This part is the rear of a tray sealer's hinged head: it holds the controls and hangs the head on its hinge. 1,500 a year, damp kitchen. Datum: hinge axis, u forward, v up, y from the centre, far side positive.

- Hinge bushes, 13.06 mm, pressed in at u 0, v 0, y ±125.5; 300 N each.
- Cover walls outside y ±125.5; M4 screws at (53, -4.5) and (113, -4.5).
- Inlet, near wall, centre (74, 23.5): opening 47.5 x 27.5, M3 screws 40 apart vertically.
- Gas strut, far wall (92, 40): M6 stud, 200 N acting at y 147.6.
- Underneath, u 72: thermostat at y 0, M4 screws 28 apart, 50 to 200 °C over 270°, knob skirt 48; lamp, 10 mm, at y -64.
- Forward at y 0, v 41: grommet for a 12 mm hole. The capillary is laid in from above.
- Earth stud M4, at the rear and pointing forward, y -85, v 24.

Room for the enclosure: u 38 to 140, v -22 to 53.5.

Hinge and strut both load the side walls, so I let those walls run back as the hinge ears. The load then crosses no joint. One piece of 2 mm 304 is laser-cut, folded into an open pan and brushed. At the bush, 300 N on 13 x 2 mm is 11.5 MPa.

The pan runs from u 40 to 133, with its floor at v -11, its front and rear walls up to 53 and its side walls up to 51.5, so the thermostat and lamp can be wired from above. The hinge holes are 13.0 mm, which gives the bushes 0.06 mm of press. Laser cutting holds only about ±0.1 mm, so these two holes are cut small and reamed to 13 H7 after folding.

The cover's M4 screws go into threads tapped in the sheet after folding. The inlet's M3 and the strut's M6 get self-clinching nuts, in holes of 4.2 and 8.7 mm, for more thread than 2 mm of sheet gives.

The grommet hole has a 2.5 mm slit to the top edge, so the capillary drops in whole. Sixteen marks on the floor, at 25.5 mm radius, show every 10 °C just outside the knob's skirt.

CAD program (FreeCAD, mm):

```python
"""Control box. The head's rear: its side walls run on as the hinge's ears."""

import math

import FreeCAD as App
import Part
from FreeCAD import Vector

SIDES = (-1, 1)  # near, far
CLEAR = {3: 3.4, 4: 4.5, 5: 5.5, 6: 6.6, 8: 9}  # clearance holes
CLINCH = {3: 4.2, 4: 5.4, 6: 8.7}  # holes for self-clinching nuts
T, COVER_T = 2, 1.5  # sheet; the inside radius of a bend is one thickness
BEND = 2 * T  # outside radius
HEAD_Y = 127
HEAD_BOTTOM = -11
HEAD_TOP = 55
HEAD_REAR = 38
INSIDE_Y = HEAD_Y - COVER_T
BOX_U, BOX_TOP, EAR_REAR, EAR_SLOPE = (40, 133), 51.5, -12, (10, 31)
BOX_SCREWS = [(53, -4.5), (113, -4.5)]  # M4, tapped in the box after bending
INLET, INLET_CUT, INLET_SCREWS = (74, 23.5), (47.5, 27.5), 40  # IEC 60320 C14 module
DIAL_U, DIAL_SCREWS, DIAL_TURN, LAMP_Y, LAMP_HOLE = 72, 28, 270, -64, 10.2
TICKS, TICK_R, TICK_L = 16, 25.5, 3  # 50 to 200 C in steps of 10
GROMMET_V, GROMMET_HOLE, SLIT, EARTH = 41, 12, 2.5, (-85, 24)  # the capillary is laid in through the slit
HINGE_SEAT = 13
STRUT = (92, 40)

X, Y, Z = Vector(1, 0, 0), Vector(0, 1, 0), Vector(0, 0, 1)


def bent_floor(origin, across, u0, u1, z, sweep):
    """A floor with a bend up at either end, from u0 to u1 in the section, extruded by the sweep."""
    a, b, h = u0 + BEND, u1 - BEND, z + BEND
    outer, inner = BEND * math.sqrt(0.5), T * math.sqrt(0.5)

    def at(u, v):
        return origin + across * u + Z * v

    edges = [
        Part.LineSegment(at(a, z), at(b, z)),
        Part.Arc(at(b, z), at(b + outer, h - outer), at(u1, h)),
        Part.LineSegment(at(u1, h), at(u1 - T, h)),
        Part.Arc(at(u1 - T, h), at(b + inner, h - inner), at(b, z + T)),
        Part.LineSegment(at(b, z + T), at(a, z + T)),
        Part.Arc(at(a, z + T), at(a - inner, h - inner), at(u0 + T, h)),
        Part.LineSegment(at(u0 + T, h), at(u0, h)),
        Part.Arc(at(u0, h), at(a - outer, h - outer), at(a, z)),
    ]
    return Part.Face(Part.Wire([e.toShape() for e in edges])).extrude(sweep)


def pan(x0, x1, half_width, z, ends):
    """A floor across the head with its four bends, and its rear and front walls up to the heights `ends`."""
    a, b, y, h = x0 + BEND, x1 - BEND, half_width - BEND, z + BEND
    w = y - 1
    piece = bent_floor(Vector(a, 0, 0), Y, -half_width, half_width, z, X * (b - a))
    piece = piece.fuse(bent_floor(Vector(0, -w, 0), X, x0, x1, z, Y * (2 * w)))
    for x, top in zip((x0, x1 - T), ends):
        piece = piece.fuse(Part.makeBox(T, 2 * w, top - h, Vector(x, -w, h)))
    return piece


def edges_along_y(shape):
    return [e for e in shape.Edges if abs(e.Vertexes[0].Y - e.Vertexes[-1].Y) > T / 2]


def wall_hole(x, y, z, diameter):
    """For a side wall whose face of lower y is at y."""
    return Part.makeCylinder(diameter / 2, T, Vector(x, y, z), Y)


def wall_holes(side, y, inlet_screw, strut_stud):
    """What differs between the head's walls: the inlet is near, the strut's stud far."""
    if side < 0:
        x, z = INLET
        width, height = INLET_CUT
        inlet = Part.makeBox(width, T, height, Vector(x - width / 2, y, z - height / 2))
        inlet = inlet.makeFillet(1, edges_along_y(inlet))
        screws = [wall_hole(x, y, z + s * INLET_SCREWS / 2, inlet_screw) for s in SIDES]
        return [inlet, *screws]
    return [wall_hole(STRUT[0], y, STRUT[1], strut_stud)]


def grommet_hole(x, z):
    """For a wall across the head whose rear face is at x: the hole, and its slit to the top edge."""
    hole = Part.makeCylinder(GROMMET_HOLE / 2, T, Vector(x, 0, z), X)
    slit = Part.makeBox(T, SLIT, 2 * GROMMET_HOLE, Vector(x, -SLIT / 2, z))
    return hole.fuse(slit)


root, ear = HEAD_BOTTOM + BEND, HEAD_BOTTOM + 1
box = pan(*BOX_U, INSIDE_Y, HEAD_BOTTOM, (HEAD_TOP - T, HEAD_TOP - T))

for side in SIDES:
    y = side * (INSIDE_Y - T / 2) - T / 2
    tips = [(EAR_REAR, ear), (EAR_REAR, EAR_SLOPE[0]), (EAR_SLOPE[1], BOX_TOP), (BOX_U[1], BOX_TOP)]
    outline = [(HEAD_REAR, ear), (BOX_U[0], root), (BOX_U[1], root), *tips[::-1]]
    points = [Vector(x, y, z) for x, z in outline]
    wall = Part.Face(Part.makePolygon(points + points[:1])).extrude(Y * T)
    corners = [
        e
        for e in edges_along_y(wall)
        if e.CenterOfMass.x < EAR_REAR + 0.01 or e.CenterOfMass.z > BOX_TOP - 0.01
    ]
    wall = wall.makeFillet(5, corners)
    seat = wall_hole(0, y, 0, HINGE_SEAT)
    screws = [wall_hole(x, y, z, 4) for x, z in BOX_SCREWS]
    wall = wall.cut([seat, *screws, *wall_holes(side, y, CLINCH[3], CLINCH[6])])
    box = box.fuse(wall)

box = box.removeSplitter()

dial = Vector(DIAL_U, 0, HEAD_BOTTOM)
cuts = [Part.makeCylinder(5, T, dial)]
cuts += [Part.makeCylinder(CLEAR[4] / 2, T, dial + Y * (s * DIAL_SCREWS / 2)) for s in SIDES]
cuts.append(Part.makeCylinder(LAMP_HOLE / 2, T, dial + Y * LAMP_Y))
for i in range(TICKS):
    tick = Part.makeBox(TICK_L, 0.2, 0.3, dial + Vector(TICK_R - TICK_L / 2, -0.1, 0))
    tick.rotate(dial, Z, i * DIAL_TURN / (TICKS - 1))
    cuts.append(tick)

cuts.append(grommet_hole(BOX_U[1] - T, GROMMET_V))
cuts.append(Part.makeCylinder(CLEAR[4] / 2, T, Vector(BOX_U[0], *EARTH), X))
box = box.cut(cuts)

result = box.removeSplitter()
Part.show(result)
```
